A camera rides up and down on two guide rods inside our aircraft. The rods stand between a base block and a head block. I need the upright piece behind them that keeps the head square over the base sideways and carries the two end-of-travel switches.

Heights are from the floor. The blocks' rear faces lie in one plane. The base spans 0 to 10 mm and the head 238 to 248 mm. Each has two M4 threads, 20 mm either side of the middle, at 5 and 243 mm.

The switches are M8 x 1 proximity types with a 2 mm range. They must face the middle of the carriage's rear edge, which passes 4 mm ahead of that plane. The end positions are 208 and 24 mm. Camera and carriage weigh about 2.6 kg and see 3.8 g sideways. One per aircraft, 40 a year.

Sideways, the camera pushes with 2.6 x 9.81 x 3.8 = 97 N. A flat plate is stiff in just that direction, so I cut one by laser from 4 mm 5052 sheet, 64 mm wide, which reaches from 0.2 mm above the floor to the top of the head.

A window 36 mm wide and 132 mm high lightens it. Each remaining leg is 14 mm wide and bends with about 48.5 x 66 = 3.2 N m, or 25 MPa. The window's corners have 12 mm radii.

The switches screw straight into the plate. Its 4 mm thickness gives four turns of the M8 x 1 thread, so they can be set to about 1 mm from the carriage and locked by their nuts. These two holes are drilled and tapped in a jig at 208 and 24 mm. Four 4.5 mm holes take the blocks' screws.

The model, in OpenSCAD:

```openscad
// Lift backbone.

$fn = 96;

CARRIAGE_Z = [226, 234];
STROKE = 184;
BASE_Z = [22, 32];
HEAD_Z = [260, 270];
BACKBONE = 4;
SIDES = [1, -1];  // left, right

CLEAR_M4 = 4.5;

BACKBONE_Y = 20;
LIMIT_Z = [CARRIAGE_Z[0] + 4, CARRIAGE_Z[0] + 4 - STROKE];

// A rectangle whose corners have the radius r.
module plan(x0, x1, y0, y1, r) {
    offset(r = r)
        offset(delta = -r)
            translate([x0, y0])
                square([x1 - x0, y1 - y0]);
}

// x across, y up; the floor that heights are measured from lies at y = 22.
module backbone() {
    linear_extrude(BACKBONE)
        difference() {
            plan(-32, 32, BASE_Z[0] + 0.2, HEAD_Z[1], 3);
            plan(-18, 18, 72, 204, 12);
            for (s = SIDES, z = [BASE_Z, HEAD_Z])
                translate([s * BACKBONE_Y, (z[0] + z[1]) / 2])
                    circle(d = CLEAR_M4);
            for (z = LIMIT_Z)
                translate([0, z])
                    circle(d = 8);
        }
}

backbone();
```
